Between a robot joint's plastic cap and its cast housing, splashes must be kept out to IP54 although the cap is held by only three screws. The housing's rim is a 90.2 mm cylinder cut at a slant of 24°, about 2 mm wide, and the cap's seat, about 1.7 mm wide, stops 1.3 mm from it, measured square to the rim, inside a skirt with 90.3 mm of bore. Technicians open the cap now and then, and the seal must not fall out; 8,000 are needed a year.

Three screws in a thin plastic cap cannot press a solid rubber seal evenly, so this is soft closed-cell foam. It is 2 mm thick and is squeezed to 1.3 mm, about 36%, which leaves room for the scatter of a moulded and a cast part.

A cylinder cut at a slant has an elliptical rim, so the gasket is an ellipse too. Its outside is 89.8 mm across the short axis and 89.8/cos 24° = 98.3 mm along the long one. A round ring would miss the rim at the long ends. The band is 2 mm wide like the rim. The cap's seat is narrower, so the band's inner edge hangs about 0.6 mm over it, and the foam is glued and squeezed over about 1.4 mm, all the way round. At the sides the band clears the skirt by 0.25 mm. At the long ends the skirt leans 24° to the gasket's square-cut edge and presses into it by about 0.2 mm, which the soft foam takes up.

It is die cut flat from self-adhesive sheet and stuck into the cap, so it comes away with the cap and goes back in the same place.

CAD program (build123d, mm):

```python
"""Large cap gasket. Self-adhesive closed-cell foam, stuck into the cap and drawn free; the rim squeezes it to 1.3 mm"""

from dataclasses import dataclass
from math import cos, radians
from build123d import *

CIRCLIPS = {20: (19, 1.2, 2.6, 4, 2), 25: (23.9, 1.2, 3, 4.4, 2), 32: (30.3, 1.5, 3.6, 5.2, 2.5)}
FLAT_RING = 1.2
WEAR_LIP = 0.8
SEAM_GAP = 0.4
FLANGE_WEB = 2
PRELOAD_GAP = 1.5
SEAL_GAP = 0.5
SEAL_FLOOR = 1
NOSE_RELIEF = 1
HEAD_W = 8
HEAD_GAP = 0.4
PLATE_Z = 15
PLATE_T = 2
BOARD_RISE = 8
BOARD_T = 1.6
BOARD_Z = PLATE_Z + PLATE_T + BOARD_RISE
GASKET_T = 2
GASKET_W = 2
GASKET_INSET = 0.6


@dataclass(unsafe_hash=True)
class Joint:
    """One size of joint. Its axis is z, with the output below and the cap above; the port's axis is +x."""

    name: str
    r: float  # barrel
    port_r: float
    port: float  # axis to the port's shoulder
    blend: float
    nose: float  # port's axis to the flat ring of the output
    ring: float  # width of a flat ring
    rim: float  # the cap's slanted seat, at the axis
    slant: float
    top: float  # the cap's top, at the axis
    top_slant: float
    crown: float
    blister: bool
    spigot: float
    seam_m: float
    seam_l: float
    screws: int  # in a seam, and in the circular spline
    gear: int  # frame size of the strain wave gear
    gear_d: float
    gear_pcd: float
    gear_m: float
    gear_l: float
    gear_screws: int  # each goes into a rib
    spline_d: float
    spline_w: float
    spline_m: float
    spline_l: float
    rollers_d: float
    rollers_w: float
    rollers_foot: float  # from the circular spline to the outer ring
    brim: float
    shaft_d: float
    shaft_bore: float
    bearing: int
    bearing_d: float
    bearing_w: float
    seal_d: float
    seal_w: float
    preload: tuple  # of the shaft's bearings: the wave spring's width, thickness, nested turns and newtons
    stator_d: float
    stator_bore: float
    stack: float
    stack_lift: float  # over the rear seal's floor; the winding hangs round the bearing's boss
    overhang: float
    slots: int
    rotor_bore: float
    star_bore: float
    clutch_t: float
    clutch_force: float  # of the wave washer on the brake star
    encoder_d: float
    heads_at: float
    post_r: float
    cap_post: float
    heat_bridge: bool = False

    def __post_init__(self):
        self.collar_r, self.collar = self.port_r - FLAT_RING, self.ring - SEAM_GAP
        self.throat = self.spigot / 2 - 1.2
        self.end, self.face = WEAR_LIP - self.nose, -self.nose - self.ring
        self.flange_h = FLANGE_WEB + self.seal_w + PRELOAD_GAP + self.bearing_w
        self.gear_h = self.spline_w + self.rollers_w + self.brim
        self.gear_z = self.face + self.flange_h
        self.seat = self.gear_z + self.gear_h
        self.nose_d, self.pilot_z = self.gear_d + NOSE_RELIEF, self.gear_z + self.spline_w + self.rollers_foot + 0.5
        self.seal_z = self.seat + self.bearing_w + SEAL_GAP
        self.seal_top = self.seal_z + self.seal_w
        self.stack_z = self.seal_top + SEAL_FLOOR + self.stack_lift
        self.deck = self.stack_z + self.stack
        self.pitch_d = round(self.gear * 2.54, 1)
        self.spline_pcd = self.spline_d - 2 * self.spline_m
        self.spline_sunk = self.flange_h + self.spline_w + 2 * self.spline_m - 1 - self.spline_l
        self.race_z = self.spline_w + (self.rollers_foot + self.rollers_w) / 2
        self.generator_bore, self.hub_bore = self.shaft_d + 2.5, self.shaft_d - 0.5
        self.pin_r, self.board_r = self.stator_d / 2 + 4, self.r - 3.7
        self.groove, self.clip_t = CIRCLIPS[self.star_bore][:2]
        self.encoder_bore = self.star_bore - 1
        self.head_r = self.encoder_d / 2 + HEAD_GAP + HEAD_W / 2
        self.boss_z = self.deck + BOARD_Z + BOARD_T + self.cap_post


LARGE = Joint(
    "Large", r=45.5, port_r=44.5, port=54.5, blend=8.5, nose=55.5, ring=10, rim=28.5, slant=24, top=57, top_slant=3, crown=14, blister=False,
    spigot=81, seam_m=4, seam_l=10, screws=12, gear=17, gear_d=80, gear_pcd=74, gear_m=3, gear_l=25, gear_screws=12,
    spline_d=60, spline_w=6.5, spline_m=3, spline_l=20, rollers_d=65, rollers_w=16, rollers_foot=1, brim=3,
    shaft_d=25, shaft_bore=16, bearing=6805, bearing_d=37, bearing_w=7, seal_d=32, seal_w=4, preload=(2.2, 0.5, 2, 120),
    stator_d=60, stator_bore=43, stack=16, stack_lift=1, overhang=4.5, slots=18, rotor_bore=33,
    star_bore=32, clutch_t=0.6, clutch_force=150, encoder_d=40, heads_at=210, post_r=37, cap_post=15, heat_bridge=True)
j = LARGE

with BuildPart() as gasket:
    with BuildSketch():
        for r, mode in ((j.r - GASKET_INSET, Mode.ADD), (j.r - GASKET_INSET - GASKET_W, Mode.SUBTRACT)):
            Ellipse(r / cos(radians(j.slant)), r, mode=mode)
    extrude(amount=GASKET_T)

result = gasket.part
```
